On a mower's deck a V-belt runs from the engine's pulley back to an alternator. It lies over an opening in a flat steel pad. Fingers and clippings must stay out from the sides, and a broken belt must stay in.

From the crankshaft's axis and the pad's top:

- The opening is bounded by an 82 mm radius at the crankshaft, a 46 mm radius 244 mm behind it, and their tangents. Stay outside it. A screwed hatch closes it from below.
- Four engine spacers, 28 mm across, stand at 45° on a 254 mm circle.
- The engine's flat base covers the front at 39 mm. Behind it, a sliding alternator bracket covers the top at 32 mm and closes the rear. Its rear flange comes as near as 292 mm, and stands at about 312 mm with the belt tight. Its sides, 100 mm out from the middle, then run from 194 to 304 mm.
- The belt runs 15 mm up. A thin rod must reach it from the side at mid-span, to try its tension.
- 300 a year; fixed for good.

A wall that follows the opening is all that's needed, since the engine and the bracket cover the top. One strip of 2 mm S235 is laser cut and rolled to a U, then welded to the pad.

Its inner radius is 83 mm, 1 mm outside the opening. The legs converge by 8.5° each, parallel to the opening's sides. Straight parallel legs would run into the rear spacers' space; these clear them by about 3 mm.

The height of 31 mm leaves 1 mm under the sliding bracket, too little for a finger, and 8 mm under the engine, still to be tested. The legs end about 287 mm behind the crankshaft, so the bracket's flange stays clear at its foremost position. With the belt tight it stands about 25 mm behind them. The bracket's sides shield that gap from abreast, but between them and the legs the bracket is open in front. At 194 mm the legs' outer faces are about 57 mm out, which leaves a mouth 43 mm wide and 32 mm high on each side. Fingers and clippings get in there, and the way leads on round the legs' ends to the belt, so the need is missed. The bracket must get a plate across each mouth, welded to its front edge, from 63 to 100 mm out and down to 2 mm above the pad. That clears the legs by about 3 mm with the bracket foremost, and by 6 mm with the belt tight, too little for a finger. Whether a finger can still get round the sides' rear ends is to be tested as well.

Each leg has an 8 mm hole, 15 mm above the pad and about 121 mm behind the crankshaft. That is near the middle of the belt's free span, where it gives most under the rod.

The model, in FreeCAD:

```python
"""Belt guard. Open above: the engine and the alternator's bracket cover it.
The crankshaft's axis is z, and +y points rearward; z = 0 is the guard's top edge, 31 above the pad."""

from math import asin, degrees
import FreeCAD as App
import Part
from FreeCAD import Vector

SIDES = (1, -1)  # left, right
SHEET_T = 2
BELT_OPENING = (82, 46)
ALTERNATOR_AT = 244
BELT_GUARD_R, BELT_GUARD_H, BELT_GUARD_LEG = BELT_OPENING[0] + 1, 31, 278
BELT_TAPER = degrees(asin((BELT_OPENING[0] - BELT_OPENING[1]) / ALTERNATOR_AT))
PROBE_HOLE, PROBE_AT = 8, (110, 16)  # a rod through the guard tries the belt's tension

Z = Vector(0, 0, 1)


def leg_point(s, r, y=0):
    """A point on a leg, r from the crankshaft's axis and y along the leg."""
    return App.Rotation(Z, s * BELT_TAPER).multVec(Vector(s * r, y, 0))


inner, outer = BELT_GUARD_R, BELT_GUARD_R + SHEET_T
outer_bow = Part.Arc(leg_point(-1, outer), Vector(0, -outer, 0), leg_point(1, outer)).toShape()
inner_bow = Part.Arc(leg_point(1, inner), Vector(0, -inner, 0), leg_point(-1, inner)).toShape()
right_leg = Part.makePolygon([
    leg_point(1, outer),
    leg_point(1, outer, BELT_GUARD_LEG),
    leg_point(1, inner, BELT_GUARD_LEG),
    leg_point(1, inner),
])
left_leg = Part.makePolygon([
    leg_point(-1, inner),
    leg_point(-1, inner, BELT_GUARD_LEG),
    leg_point(-1, outer, BELT_GUARD_LEG),
    leg_point(-1, outer),
])
profile = Part.Wire([outer_bow] + right_leg.Edges + [inner_bow] + left_leg.Edges)
part = Part.Face(profile).extrude(Vector(0, 0, -BELT_GUARD_H))

for s in SIDES:
    start = Vector(s * (BELT_GUARD_R + SHEET_T / 2) - SHEET_T, PROBE_AT[0], -PROBE_AT[1])
    hole = Part.makeCylinder(PROBE_HOLE / 2, 2 * SHEET_T, start, Vector(1, 0, 0))
    hole.rotate(Vector(0, 0, 0), Z, s * BELT_TAPER)
    part = part.cut(hole)

result = part
Part.show(result)
```
